Two of these plates stand on the hood of a robot's scrubbing deck, with 80 mm between them. They join the deck to its lifting links and to the actuator between them. Heights are from the hood's flat top; lengths are from the actuator's pin.

- Hood: stainless sheet, 1.9 mm. Its flat top runs from 53 mm ahead of the pin to well behind it. Farther forward it slopes down at 36°.
- Actuator pin: 30 mm up, held from outside by an M5 screw at each end.
- Links: two pivots 58.8 mm ahead, 25.5 and 75.5 mm up, on shoulder screws with M6 threads. Each screw's shoulder sits on the plate's outer face, and the screw is necked for 2.6 mm under it.
- Load on each plate: 300 N upward at the pin, and the couple that this puts on the pivots.
- With the deck raised, the chassis is 90 mm above the hood.
- Constant spray of water and detergent.
- 400 needed yearly.

This is a flat bracket that puts three holes in fixed places over a wet hood. I cut it by laser from 4.76 mm stainless steel 304, which welds to the stainless hood and needs only passivating.

The foot is 81 mm long and starts 51 mm ahead of the pin, so the weld lies wholly on the flat top. The plate then leans forward over the slope to reach the pivots. It is 86.5 mm high, which leaves 3.5 mm under the chassis.

The pivot holes are 6.1 mm, close round the M6 threads, and the pin's screw hole is 5.5 mm. About 8 mm of plate remains above the upper pivot's hole.

The 300 N at the pin acts 58.8 mm from the pivots, which are 50 mm apart, so each takes 300 × 58.8 / 50 = 353 N. The screw's neck leaves 4.76 − 2.6 = 2.16 mm of the plate for its thread to bear on. On the hole's edge that is 353 / (6 × 2.16) = 27 MPa, far below the steel's yield of about 200 MPa.

The part in CadQuery (millimetres):

```python
"""Deck cheek. x runs to the rear and y up from the floor: the hood's flat top is at y = 178, and the actuator's pin at x = -18."""

import math
import cadquery as cq

T48 = 4.76


LINK = 150
LINK_RISE = 50
PIVOT_HOLE = 6.1
DECK_LIFT, DECK_ROOT = 75, (-222, 166)


def link_end(root, lift):
    return root[0] + math.sqrt(LINK**2 - (lift / 2) ** 2), root[1] + lift / 2


def pivots(low):
    return [low, (low[0], low[1] + LINK_RISE)]


DECK_END = link_end(DECK_ROOT, DECK_LIFT)
DECK_Y = -18
DECK_SHUT = 205
DECK_PIN_Z = 208
DECK_EYES = (DECK_Y, DECK_PIN_Z + DECK_SHUT), (DECK_Y, DECK_PIN_Z)  # the actuator's case and rod
HOOD_TOP = 178


def make_deck_cheek():
    y, z = DECK_END
    return (
        cq.Workplane("XY")
        .polyline([
            (y + 8, HOOD_TOP),
            (DECK_Y + 30, HOOD_TOP),
            (DECK_Y + 14, 222),
            (y + 8, z + LINK_RISE + 11),
            (y - 13, z + LINK_RISE + 11),
            (y - 13, z - 12),
        ])
        .close()
        .extrude(T48)
        .edges("|Z")
        .edges("not <Y")
        .fillet(10)
        .faces(">Z")
        .workplane(origin=(0, 0, 0))
        .pushPoints(pivots(DECK_END))
        .hole(PIVOT_HOLE)
        .pushPoints([DECK_EYES[1]])
        .hole(5.5)
    )


result = make_deck_cheek()
```
